Inside a battery tower's control unit, one pole of the breaker feeds a contactor. Origin: the breaker's clamp, at the level of the breaker's top; x leads to the contactor, y sideways, z up.

- Clamp: a screwed cage, its slot open at the top, 3 mm in x when closed on the bar, 17 mm in y and 14 mm deep.
- Contactor terminal: M6, face up, at x 225, y 22, z −25.5.
- The breaker's body reaches x 30. Behind it stands an earthed sheet up to x 34, its top at z −23.5.
- An earthed cover lies at z 20.5.
- Bars 16 mm wide leave the next poles at y ±27. The one at +27 slants off at 45° from x 96 to y 70.
- Up to 634 V: keep 8 mm from earthed metal and other bars.
- 100 A continuous, at no more than 2.5 A/mm².
- 2,000 a year.

The bar must climb out of the clamp, pass over the breaker and come down to a terminal 22 mm to one side.

Copper of 16 × 3 mm fits the clamp and carries 100/48 = 2.1 A/mm². At 2,000 a year I laser cut the blank and bend it, which needs no die.

It enters the clamp by 13 mm and crosses 6 mm above the breaker, 11.5 mm below the cover. It turns down at x 53, more than 17 mm behind the earthed sheet.

The sideways shift is cut into the blank at 45°, from x 136 to 158. If it began at x 96, level with the neighbour's, the two slanted bars would be only 27/√2 − 16 = 3 mm apart. Shifting later keeps the full 11 mm.

A 6.6 mm hole takes the M6 bolt. The bar is tinned, and epoxy coated except at its laps.

The model, in FreeCAD:

```python
"""Minus contactor bar.

Origin: the middle of the control unit's underside. The brief's origin, at the breaker's clamp, lies here at x -231, y 78, z 111.
"""

import math
import FreeCAD as App
import Part
from FreeCAD import Vector

WIDTH = 590
DEPTH = 390
PITCH = 133
X_OUT, Y_OUT = WIDTH / 2, DEPTH / 2
CLEAR = {3: 3.4, 4: 4.5, 5: 5.5, 6: 6.6, 16: 17.5}  # ISO 273 clearance holes
T = 1.5
BAR_T = 3
BAR_W = 16
SUPPORT_RAIL_H = 12.5
SUPPORT_Z = T + SUPPORT_RAIL_H
BAY_MID = 70
SUPPORT_TOP = SUPPORT_Z + T
BREAKER_X = -206
BREAKER_Y = 64.5
POLE_W = 27
POLES = 4
BREAKER_H = 82
POLE_YS = [(k - (POLES - 1) / 2) * POLE_W for k in range(POLES)]
CRANK_XS = (-135, -135, -95, -135)  # staggered, so that the bars keep their distance
CLAMP_X = -25
CLAMP_DEPTH = 14
CONTACTOR_X = 10
CONTACTOR_YS = (100, 148)
CONTACTOR_H = 70
CONTACTOR_POLE = 16
CONTACTOR_TOP = SUPPORT_TOP + CONTACTOR_H


def strip(points, t, r=None):
    """The section of sheet t thick along a centre line, bent with inner radius r."""
    mean = (t if r is None else r) + t / 2
    points = [Vector(x, y, 0) for x, y in points]
    ways = [(b - a).normalize() for a, b in zip(points, points[1:])]
    lefts = [Vector(-w.y, w.x, 0) for w in ways]
    edges, ends = [], []
    for side in (t / 2, -t / 2):
        first = last = points[0] + lefts[0] * side
        for k, corner in enumerate(points[1:-1]):
            turn = math.atan2(ways[k].cross(ways[k + 1]).z, ways[k].dot(ways[k + 1]))
            radius = math.copysign(mean, turn)
            centre = corner - ways[k] * (mean * math.tan(abs(turn) / 2)) + lefts[k] * radius
            middle = (lefts[k] + lefts[k + 1]).normalize()
            arc = [centre + n * (side - radius) for n in (lefts[k], middle, lefts[k + 1])]
            edges += [Part.makeLine(last, arc[0]), Part.Arc(*arc).toShape()]
            last = arc[2]
        ends.append((first, points[-1] + lefts[-1] * side))
        edges.append(Part.makeLine(last, ends[-1][1]))
    edges += [Part.makeLine(a, b) for a, b in zip(*ends)]
    return Part.Face(Part.Wire(Part.sortEdges(edges)[0]))


def bar(side, plan, bolted, width=BAR_W):
    """A bar bent along the side view's centre line, from a blank cranked along the plan's."""
    section = strip(side, BAR_T).rotated(Vector(0, 0, 0), Vector(1, 0, 0), 90)
    bent = section.translated(Vector(0, -Y_OUT, 0)).extrude(Vector(0, DEPTH, 0))
    blank = strip(plan, width, BAR_T).extrude(Vector(0, 0, PITCH))
    part = bent.common(blank)
    for x, y in bolted:
        part = part.cut(Part.makeCylinder(CLEAR[6] / 2, PITCH, Vector(x, y, 0)))
    return part


def lane(y0, y1, x):
    """A plan's centre line along x at y0, which from x on crosses at 45 degrees to y1."""
    return [(-X_OUT, y0), (x, y0), (x + abs(y1 - y0), y1), (X_OUT, y1)]


LAP = BAR_W / 2
BREAKER_STEP_X = BREAKER_X + 28
BREAKER_RISE = 7.5
pole = 2
x = CONTACTOR_X - CONTACTOR_POLE
y = CONTACTOR_YS[0]
z = CONTACTOR_TOP

clamp, top, drop = BREAKER_X + CLAMP_X, BAY_MID + BREAKER_H / 2, BREAKER_STEP_X
side = [
    (clamp, top - CLAMP_DEPTH + 1),
    (clamp, top + BREAKER_RISE),
    (drop, top + BREAKER_RISE),
    (drop, z + BAR_T / 2),
    (x + LAP, z + BAR_T / 2),
]

result = bar(side, lane(BREAKER_Y + POLE_YS[pole], y, CRANK_XS[pole]), [(x, y)])
Part.show(result)
```
